- Task: cover a service window in the flat side of a robot's elbow casting.
- Coordinates start at the elbow's axis, x along the forearm and z square to it.
- The window is 32 × 46 mm, centred at x = −54, z = 155, with 9 mm corner radii.
- Four M4 threads, 8 mm deep: (−77, 125), (4, 125), (−14, 185) and (−77, 185). The elbow's other small cover uses button screws M4 × 8.
- The plate keeps dust and spatter off the cables inside. No load beyond a hand's push.
- Fitters handle it with bare hands.
- 20 pieces a year.

A flat cover with no load can be as thin as handling allows. I take 1.9 mm DC01 sheet: spatter doesn't burn through it as it might through plastic, and it stays flat between screws up to 81 mm apart. The M4 × 8 screws still reach 6.1 mm into the casting.

The outline follows the four threads and leaves 7 to 8 mm from each hole's centre to the edge. As the threads don't form a rectangle, the forward edge slopes: the plate is 98 mm long at one side, 76 mm at the other, and 74 mm high. It overlaps the window by 14 mm at least.

Corners are rounded to 6 mm. Holes of 4.5 mm give the screws some play. The blank is laser-cut, tumbled so that its edges don't cut hands, and powder coated.

The part in build123d (millimetres):

```python
"""Side plate, lying on its inner face: x is the brief's x, y is the brief's z, and z points out of the casting."""

from build123d import *

T2 = 1.9
CLEAR = {3: 3.4, 4: 4.5, 5: 5.5, 6: 6.6, 8: 9, 10: 11, 12: 13.5, 16: 17.5, 20: 22}
SIDE_PLATE = ((-84, 118), (14, 118), (-8, 192), (-84, 192))
SIDE_SCREWS = ((-77, 125), (4, 125), (-14, 185), (-77, 185))
DOWN = (Align.CENTER, Align.CENTER, Align.MAX)


def level(z):
    return Plane.XY.offset(z)


def bore(plane, points, d, depth):
    with Locations(plane), Locations(*points):
        Cylinder(d / 2, depth, align=DOWN, mode=Mode.SUBTRACT)


def outline(points, radius=0):
    with BuildSketch() as sketch:
        area = sum(a[0] * b[1] - b[0] * a[1] for a, b in zip(points, [*points[1:], points[0]]))
        Polygon(*(points if area > 0 else points[::-1]), align=None)
        if radius:
            fillet(sketch.vertices(), radius)
    return sketch.sketch


shape = outline(SIDE_PLATE, 6)
t = T2
cuts = ()
holes = [(SIDE_SCREWS, CLEAR[4])]

with BuildPart() as part:
    extrude(shape, t)
    for cut in cuts:
        extrude(cut, t, mode=Mode.SUBTRACT)
    for points, d in holes:
        bore(level(t), points, d, t)

result = part.part
```
